- Holds the motor, gears and parking brake of one wheel drive on a powered wheelchair.
- Datum: wheel axis, at the outer face of the leg; depths run inboard.
- Leg: 88.6 mm hole, and four M6 threads at (±37, ±37).
- Gear cover: 80 mm spigot from outside, held by the same four screws.
- Ring gear: 80 mm, knurled and pressed in, depth −1 to 26.5. Bearing plate: 80 mm, 26.5 to 31.
- Stator: 70 mm, 45 to 59. Tail bearing: 26 mm outside, 66 to 74, with a spring washer behind it.
- Brake: 66 mm across, on a face at 78, with three M4 screws on a 56 mm circle. The rotor's 10 mm shaft passes through.
- A 9 mm cable leaves sideways at 67.5.
- Torque 45 N·m at peak. Splashed, salted, and warmed by the motor.
- 6,000 a year.

The rotor runs in two bearings, one in this housing and one in the plate that the housing centres. If their seats are out of line, motor and gears run rough. So every seat opens towards the gear cover, and they step down in size: 80, 70.05 and 26.02 mm. One chucking bores them all.

A380 die-cast gives the closed pot, and carries the stator's heat to the outside. The pot is 75 mm across at the brake and 88 mm under the flange, so it passes through the leg's hole and draws from the die. The flange is 6 mm thick and lies on the leg. Four 6.6 mm holes let the cover's screws clamp everything. At 52 mm from the axis, 45 N·m is about 215 N a screw.

The stator stands on a shoulder at depth 59 and is glued in. Three ribs inside the floor give the brake's M4 threads 9 mm of length. A 12 mm side hole takes the cable's grommet.

CAD program (CadQuery, mm):

```python
"""Motor housing.

z runs outward along the wheel axis, from the chair's centre plane. The leg's outer face is at z = 250, so a depth d in the brief is at z = 250 - d.
"""

import math
import cadquery as cq


def polar(r, angle, centre=(0, 0)):
    return (centre[0] + r * math.cos(math.radians(angle)), centre[1] + r * math.sin(math.radians(angle)))


MOTOR_GROMMET_D = 12
LEG_W = (238, 250)
DRIVE_SQUARE = 37
HOUSING_W, FLANGE_W = 172, (LEG_W[1], 256)
TAIL_FLOOR, TAIL_PLAY = 175, 0.02  # the tail bearing floats, on a wave washer
TAIL_BEARING_W = TAIL_FLOOR + 1
STATOR_W = (191, 205)
STATOR_D = 70
MID_PLATE_W = (219, 223.5)
GEAR_CASE_D = 80
BRAKE_SCREW_R = 28
MOTOR_PORT = (-38.1, 0, 182.5)
MOTOR_BORE = [(GEAR_CASE_D / 2 + 0.5, FLANGE_W[1]), (GEAR_CASE_D / 2, FLANGE_W[1] - 0.5), (GEAR_CASE_D / 2, MID_PLATE_W[0]), (STATOR_D / 2 + 0.025, MID_PLATE_W[0]), (STATOR_D / 2 + 0.025, STATOR_W[0])]
TAIL_BORE = [(13.5, TAIL_BEARING_W + 8.5), (13 + TAIL_PLAY / 2, TAIL_BEARING_W + 8), (13 + TAIL_PLAY / 2, TAIL_FLOOR)]


def flange_outline(plane, grow=0):
    """Lines and tangent arcs round the four bolt lugs and the central disc, moved outward by grow."""
    reach = math.hypot(DRIVE_SQUARE, DRIVE_SQUARE)
    lean = 45 - math.degrees(math.acos((48 - 8) / reach))
    body, lug = 48 + grow, 8 + grow
    wire = plane.moveTo(*polar(body, -lean))
    for turn in (0, 90, 180, 270):
        bolt = polar(reach, turn + 45)
        wire = (
            wire.threePointArc(polar(body, turn), polar(body, turn + lean))
            .lineTo(*polar(lug, turn + lean, bolt))
            .threePointArc(polar(lug, turn + 45, bolt), polar(lug, turn + 90 - lean, bolt))
            .lineTo(*polar(body, turn + 90 - lean))
        )
    return wire.close()


def turned(profile):
    """A solid of revolution about z, from its half section (radius, z)."""
    return cq.Workplane("XZ").polyline(profile).close().revolve(360, (0, 0, 0), (0, 1, 0))


def boss(d, tip, root, draft=2.5):
    """A round boss, d across at its tip; with a negative draft, a core pin from its mouth."""
    height = tip - root
    return cq.Solid.makeCone(d / 2, d / 2 + height * math.tan(math.radians(draft)), height, cq.Vector(0, 0, tip), cq.Vector(0, 0, -1))


def rib(r, thick, tip, root, draft=2):
    """A rib along x, from radius r to 1.3 r."""
    length = 0.3 * r + thick
    spread = 2 * (tip - root) * math.tan(math.radians(draft))
    return (
        cq.Workplane("XY", origin=(1.15 * r, 0, root))
        .slot2D(length + spread, thick + spread)
        .workplane(offset=tip - root)
        .slot2D(length, thick)
        .loft(ruled=True)
    )


def bore_room(profile):
    """What a boring tool takes out, down a profile."""
    return turned([(0, profile[0][1]), *profile, (0, profile[-1][1])])


def housing_casting():
    top, under, step, floor = FLANGE_W[1], FLANGE_W[0], MID_PLATE_W[0], TAIL_FLOOR
    flange = flange_outline(cq.Workplane("XY", origin=(0, 0, under)), -(top - under) * math.tan(math.radians(2)))
    flange = flange_outline(flange.workplane(offset=top - under)).loft(ruled=True)

    body = turned([(0, HOUSING_W), (37.5, HOUSING_W), (38.8, step - 7), (43.2, step - 3.5), (44, under), (0, under)])
    body = body.edges("%CIRCLE").edges(">>Z[2]").fillet(1.5)
    body = body.edges("%CIRCLE").edges(">>Z[1]").fillet(1)
    body = body.faces("<Z").edges().fillet(2)

    room = turned([(0, floor), (32.9, floor), (33.5, STATOR_W[0] + 0.4), (33.6, STATOR_W[0] + 0.4), (34.6, step + 0.4), (38.4, step + 0.4), (39.7, top), (0, top)])
    room = room.faces("<Z").edges().fillet(1)
    room = room.cut(boss(33, TAIL_BEARING_W + 8.5, floor - 1))
    brake_rib = rib(BRAKE_SCREW_R, 8, HOUSING_W + 9, floor - 1)
    for angle in (0, 120, 240):
        room = room.cut(brake_rib.rotate((0, 0, 0), (0, 0, 1), angle))

    return (
        body.union(flange)
        .cut(room)
        .cut(boss(25.4, TAIL_BEARING_W + 8.5, floor + 0.4, -2.5))
        .cut(boss(20, floor + 0.4, HOUSING_W, -3))
    )


blank = housing_casting().cut(bore_room(MOTOR_BORE)).cut(bore_room(TAIL_BORE))
port = cq.Workplane("YZ", origin=(MOTOR_PORT[0] - 1, MOTOR_PORT[1], MOTOR_PORT[2])).circle(MOTOR_GROMMET_D / 2).extrude(7)

result = (
    blank.cut(port)
    .copyWorkplane(cq.Workplane("XY", origin=(0, 0, FLANGE_W[1])))
    .rarray(2 * DRIVE_SQUARE, 2 * DRIVE_SQUARE, 2, 2)
    .hole(6.6)
    .polarArray(BRAKE_SCREW_R, 0, 360, 3)
    .hole(4)
)
```
